This is the pressure tube of a grapple cylinder, for 320 bar in work and 480 bar at proof, with 90.5 kN along it in work and 135.7 kN at proof. All places are along its axis in mm from the mounting pin. An end cap meets it at 58 and reaches into it with a 59.8 spigot as far as 68. The piston has a 60 mm seal that stands 61.6 when free; it travels from 112 to 307 and is put in from the far end. There a gland closes the tube, with a 61.9 seat, an O-ring between 378 and 383 and an M65 x 1.5 thread that ends at 420. Oil connections with 13.9 spigots sit at 85 and 351. 750 tubes are needed each year.

Proof pressure sets the wall. With 75 mm outside, the hoop stress at 480 bar is 219 MPa on the 60 mm bore and 255 MPa where it widens to 62 mm. A 70 mm tube would reach 397 MPa there and yield. S355 drawn tube takes this and welds well.

The bore is honed to 60 mm as far as 337, past the seal's travel, then opens through a cone to 62 mm. The free seal, at 61.6 mm, thus passes the second oil hole without being cut on its edge, and the cone squeezes it gently into the working bore.

Behind the gland's thread is a relief groove, 65.5 mm across. It is the thinnest section, and 90.5 kN on its 1,050 mm² is 86 MPa; the 135.7 kN at proof makes 129 MPa, which S355 takes.

The cap's end is bevelled through almost the whole wall, with 1 mm left at the root, so that the weld fuses right down to the spigot. The oil holes are 14 mm.

CAD program (CadQuery, mm):

```python
"""Barrel. The gland's bore runs past the rod-side port, so the piston seal goes in clear of its edge."""

import cadquery as cq

STROKE = 195
BORE = 60
BARREL_D = 75
BARREL_START = 58
BARREL_END = 420
WELD_BEVEL, ROOT_FACE = 4, 1  # a 60 degree V through the barrel's wall, backed by the cap's spigot
PISTON_START, PISTON_L = 100, 45
PISTON_END = PISTON_START + PISTON_L
GLAND_START = PISTON_END + STROKE
GLAND_BORE = 62
GLAND_THREAD, GLAND_MINOR, GLAND_THREAD_L = (65, 1.5), 63.4, 24
PORTS = (85, GLAND_START + 11)
PORT_HOLE_D = 14
LEAD_L = 4

WELD_ROOT_D = BORE + 2 * ROOT_FACE
HONED_END = GLAND_START - 3

thread_d, runout = GLAND_THREAD[0], BARREL_END - GLAND_THREAD_L - 5
groove_d, groove_end = thread_d + 0.5, runout + 5

# (diameter, z) corners of the half section
section = [
    (BORE, BARREL_START),
    (WELD_ROOT_D, BARREL_START),
    (BARREL_D, BARREL_START + WELD_BEVEL),
    (BARREL_D, BARREL_END),
    (thread_d, BARREL_END),
    (thread_d, groove_end),
    (groove_d, groove_end),
    (groove_d, runout),
    (GLAND_MINOR, runout),
    (GLAND_BORE, runout - LEAD_L),
    (GLAND_BORE, HONED_END + LEAD_L),
    (BORE, HONED_END),
]
barrel = (
    cq.Workplane("XZ")
    .polyline([(d / 2, z) for d, z in section])
    .close()
    .revolve(360, (0, 0, 0), (0, 1, 0))
)

# ports, through the -Y wall only
ports = (
    cq.Workplane("XZ")
    .pushPoints([(0, s) for s in PORTS])
    .circle(PORT_HOLE_D / 2)
    .extrude(BARREL_D)
)

result = barrel.cut(ports)
```
